- Closes the open side of a control box with 230 V wiring, inside a cabinet where cold, damp air moves. It must need a tool to open.
- Datum: the box's lower rear outside corner, at its open edge.
- Box: 339 high × 182 front to rear, outside, with flat walls.
- M5 nuts, flush in the box's walls and 10 mm back from the open edge: in the rear wall at heights 42 and 297; in the underside at 49 and 159 forward.
- Cable glands in the underside begin 42 mm back from the open edge.
- The box is painted steel, earthed at an M5 stud that points to the open side, 34 up and 24 forward.
- A screwdriver reaches it only from the rear and from below.
- It goes on last, once the wiring is done; 300 a year.

Since the screws enter from the rear and from below, the cover needs a rim that laps over the box. A shallow folded tray gives that, in 1 mm DC01 steel, laser cut, bent and powder coated.

Outside it measures 184.6 × 341.6 mm, so it slips over the box with 0.3 mm a side. Tightening the screws draws it against the rear wall and the underside, and the play moves to the other two walls, where it does no harm.

The rim is 20 mm deep. That leaves 8 mm from the centre of each screw hole to the rim's edge and stays well short of the glands. The rim's four holes are 6 mm for M5 screws and lie 12 mm from the cover's outer face, which keeps the sheet 1 mm off the box's edge, so that the rim seats and not the face. Open corners save welding.

Paint lies under the screw heads, so the screws alone can't be trusted to earth the cover, and a loose 230 V wire could make it live. It therefore has its own earth stud, a self-clinching M5 × 16, opposite the box's. The stud is pressed from outside into a 5 mm hole before coating, and a cap then keeps the powder off its thread and off a 10 mm circle of steel round it.

A green-yellow lead of 1.5 mm² joins the two studs, with a ring terminal at each end under a toothed washer and nut. It is 300 mm long, against the box's depth of 110 mm, so that both ends can be fastened before the cover goes on. The box's designer is asked to leave room on that stud for this second terminal, about 1 mm thick.

CAD program (OpenSCAD, mm):

```openscad
/*
Box cover.

The origin is the middle of the outer face; x points to the rear, y up and z into the box.
The brief's datum lies at (91.3, -169.8, 2). BOX_Y, BOX_Z, EARTH and the screws' y and z are
measured from the cabinet's front and from the floor.
*/

$fn = 96;
eps = 0.01;

W = 600;
T = 1;      // sheet
R = 1;      // inside bend radius
FIT = 0.3;  // play a side where a cover laps over
SIDE_X = W / 2 - T;
INNER_X = W / 2 - 2 * T;
SCREW_HOLE = 6;
STUD_HOLE = 5;  // for a self-clinching M5 stud
BOX_Y = [192, 374];
BOX_Z = [1078, 1417];
BOX_DEEP = 110;
EARTH = [350, 1112];  // y and z of the box's earth stud; the cover's stands opposite

function mid(span) = (span[0] + span[1]) / 2;
function length(span) = span[1] - span[0];

AT_BOX_COVER = [SIDE_X - 3 * T - BOX_DEEP, mid(BOX_Y) - FIT, mid(BOX_Z) + FIT];
COVER_X = INNER_X - BOX_DEEP + 10;

// Rectangle standing on y = 0, with its two lower corners rounded.
module round_bottom(width, high, r) {
    hull() {
        for (x = [-1, 1])
            translate([x * (width / 2 - r), r])
                circle(r);
        translate([-width / 2, high / 2])
            square([width, high / 2]);
    }
}

// Sheet bent up at both sides (x), and running along y.
module channel(width, run, high) {
    rotate([90, 0, 0])
        linear_extrude(height = run, center = true)
            difference() {
                round_bottom(width, high, R + T);
                translate([0, T])
                    round_bottom(width - 2 * T, high, R);
            }
}

// A sheet of w x h outside, on z = 0, with flanges at its sides (x) and ends (y) and open corners.
module pan(w, h, high) {
    flat_w = w - 2 * (R + T);
    flat_h = h - 2 * (R + T);
    union() {
        channel(w, flat_h, high);
        rotate([0, 0, 90])
            channel(h, flat_w, high);
    }
}

w = length(BOX_Y) + 2 * (T + FIT);
h = length(BOX_Z) + 2 * (T + FIT);
screw_z = COVER_X - AT_BOX_COVER[0];

module side_holes() {
    for (z = [1120, 1375])
        translate([0, z - AT_BOX_COVER[2], screw_z])
            rotate([0, 90, 0])
                cylinder(d = SCREW_HOLE, h = w / 2 + eps);
}

module end_holes() {
    for (y = [215, 325])
        translate([y - AT_BOX_COVER[1], 0, screw_z])
            rotate([90, 0, 0])
                cylinder(d = SCREW_HOLE, h = h / 2 + eps);
}

module stud_hole() {
    translate([EARTH[0] - AT_BOX_COVER[1], EARTH[1] - AT_BOX_COVER[2], 0])
        cylinder(d = STUD_HOLE, h = 4 * T, center = true);
}

module cover() {
    difference() {
        pan(w, h, 20);
        side_holes();
        end_holes();
        stud_hole();
    }
}

cover();
```
